Job: carry the connections between the twelve coils of a servo motor, and keep them off the rotor. Datum: z = 0 on the rear edges of the coils' insulators, z rearward.

Neighbours:
- Insulators: inner cheeks at radius 38.3 to 40, with gaps about 6 mm wide at 15° + 30°k; outer cheeks at radius 53.5 to 55.4.
- Coils every 30°, three phases in turn, four coils each. Leads are 2.2 mm thick, bend to 8 mm radius, and run from each coil to the next of its phase.
- Rotor, 72.6 mm across, passes through from behind.
- Rear bracket: a ring of 76 mm bore starts at z = 15.5; room outward to radius 57, but at 225°, radius 50, the head of an earth screw reaches forward to z = 6.2.
- Two thin sensor leads, 0.8 mm thick, rise from the coils at 150° and 210°, near radius 41, and cross inward at 180°.

Conditions: 200 V, about 120 °C, impregnating varnish, leads tied down with 2 mm twine. 20,000 a year.

Three phases that cross each other need three separate paths. The ring has three lanes, at radii 44.7, 48.5 and 52.3 mm, each 2.6 mm wide and 3 mm deep for a 2.2 mm lead, with 1.2 mm walls between. Over each coil the lane of its phase has a 32° window, long enough for one lead to slope down and another to come up at their bend radius.

The inner wall is 14.5 mm high and ends 1 mm before the bracket's ring, so a loose 2.2 mm lead can't slip between them. Its 77 mm bore clears the passing rotor by 2.2 mm a side. A notch at 180° lets the sensor leads over; there alone the wall is lower, 8.5 mm, which leaves a gap 7 mm high under the bracket's ring. If the notch were 14 mm wide, or even 3 mm, a loose 2.2 mm lead could get in to the rotor. So it is 1.5 mm wide at its top and 1.3 mm at its floor, with 1° of draft a side: the 0.8 mm sensor leads fit through one above the other, but a 2.2 mm lead doesn't, whichever way it turns. The sensor leads cross about 5 mm to either side of the notch's middle, and their designer is asked to bring both to it. Of the six small windows beside the lanes, four take the twine, and those at 150° and 210° the sensor leads.

Four keys, 5.6 mm wide, drop between the inner cheeks and stop it turning; varnish then bonds it. Glass-filled PPS bears the heat and varnish, and moulds all this in one shot, parted on the face that lies on the insulators. The inner wall has its draft, and the lanes' walls, the outer rim and the keys have 0.5°: upright, they could stick in the mould, and the draft moves no face by more than 0.04 mm.

The model, in CadQuery:

```python
"""Wiring ring."""

import cadquery as cq
from math import cos, radians, sin, tan

DRAFT = 1
TEETH = 12
HALF_PITCH = 180 / TEETH
THERMISTOR_ANGLE = 180
LANES = (52.3, 48.5, 44.7)
LANE_W = 2.6
LANE_H = 3
LANE_WALL = 1.2
LANE_DRAFT = 0.5  # also of the outer rim and the keys
FIRST_COIL, WINDOW_ARC, GUTTER_ARC = 30, 32, 12  # degrees: where the leads come in, and the windows in lanes and gutter
GUARD_R, GUARD_T, GUARD_H, GUARD_NOTCH, GUARD_KEY = 38.5, 1.4, 14.5, (1.3, 6), (5.6, 3)  # notch and keys: width and height; the notch is too narrow for a coil's lead
LACING_ANGLE = 45


def lean(height, angle=DRAFT):
    return height * tan(radians(angle))


def coil_angle(phase, k):
    """The k-th coil of a phase, counted clockwise from its lead."""
    return FIRST_COIL - 2 * HALF_PITCH * (phase + 3 * k)


def arc_slot(r, width, span, angle):
    """A round-ended window at angle, span degrees long over its ends."""
    half = (radians(span) - width / r) / 2
    c, s = cos(half), sin(half)
    inner, outer = r - width / 2, r + width / 2
    tip_x, tip_y = r * c - width / 2 * s, r * s + width / 2 * c
    return (
        cq.Workplane("XY")
        .moveTo(inner * c, -inner * s)
        .threePointArc((inner, 0), (inner * c, inner * s))
        .threePointArc((tip_x, tip_y), (outer * c, outer * s))
        .threePointArc((outer, 0), (outer * c, -outer * s))
        .threePointArc((tip_x, -tip_y), (inner * c, -inner * s))
        .close()
        .extrude(LANE_TOP)
        .rotate((0, 0, 0), (0, 0, 1), angle)
    )


LANE_TOP, LANES_OUT, LANES_IN = LANE_WALL + LANE_H, LANES[0] + LANE_W / 2 + LANE_WALL, LANES[-1] - LANE_W / 2 - LANE_WALL
GUTTER_R, GUTTER_W = (GUARD_R + GUARD_T + LANES_IN) / 2, LANES_IN - GUARD_R - GUARD_T
THERMISTOR_ANGLES = [THERMISTOR_ANGLE + 2 * HALF_PITCH * k for k in (-1, 0, 1)]

thin, (key_w, key_h), (notch_w, notch_h) = lean(GUARD_H, 0.6), GUARD_KEY, GUARD_NOTCH
ring = (
    cq.Workplane("XZ")
    .polyline([
        (GUARD_R, 0),
        (LANES_OUT, 0),
        (LANES_OUT - lean(LANE_TOP, LANE_DRAFT), LANE_TOP),
        (LANES_IN + lean(LANE_H, LANE_DRAFT), LANE_TOP),
        (LANES_IN, LANE_WALL),
        (GUARD_R + GUARD_T, LANE_WALL),
        (GUARD_R + GUARD_T - thin, GUARD_H),
        (GUARD_R + thin, GUARD_H),
    ])
    .close()
    .revolve(360, (0, 0, 0), (0, 1, 0))
)

lanes = (
    cq.Sketch()
    .push([(r, LANE_TOP) for r in LANES])
    .trapezoid(LANE_W - 2 * lean(LANE_H, LANE_DRAFT), 2 * LANE_H, 90 + LANE_DRAFT)  # LANE_W wide at the lane's top
    .reset()
    .vertices()
    .fillet(0.6)
)
ring = ring.cut(cq.Workplane("XZ").placeSketch(lanes).revolve(360, (0, 0, 0), (0, 1, 0)))

# a window over each coil, in the lane of its phase, and windows for the lacing and the thermistors' leads
for phase, r in enumerate(LANES):
    for k in range(TEETH // 3):
        ring = ring.cut(arc_slot(r, LANE_W - 0.2, WINDOW_ARC, coil_angle(phase, k)))
for angle in (*range(LACING_ANGLE, 360, 90), *THERMISTOR_ANGLES[::2]):
    ring = ring.cut(arc_slot(GUTTER_R, GUTTER_W - 0.2, GUTTER_ARC, angle))

notch = (
    cq.Workplane("YZ", origin=(0, 0, GUARD_H))
    .placeSketch(cq.Sketch().trapezoid(notch_w, 2 * notch_h, 90 + DRAFT))  # notch_w wide at its floor
    .extrude(GUTTER_R)
    .rotate((0, 0, 0), (0, 0, 1), THERMISTOR_ANGLE)
)
ring = ring.cut(notch)

keys = (  # keys between the inner cheeks, seen from below
    cq.Workplane(cq.Plane((0, 0, 0), (1, 0, 0), (0, 0, -1)))
    .polarArray(GUARD_R + GUARD_T / 2, -HALF_PITCH, 360, 4)
    .rect(GUARD_T - 0.2, key_w)
    .extrude(key_h, taper=LANE_DRAFT)
)

result = ring.union(keys)
```
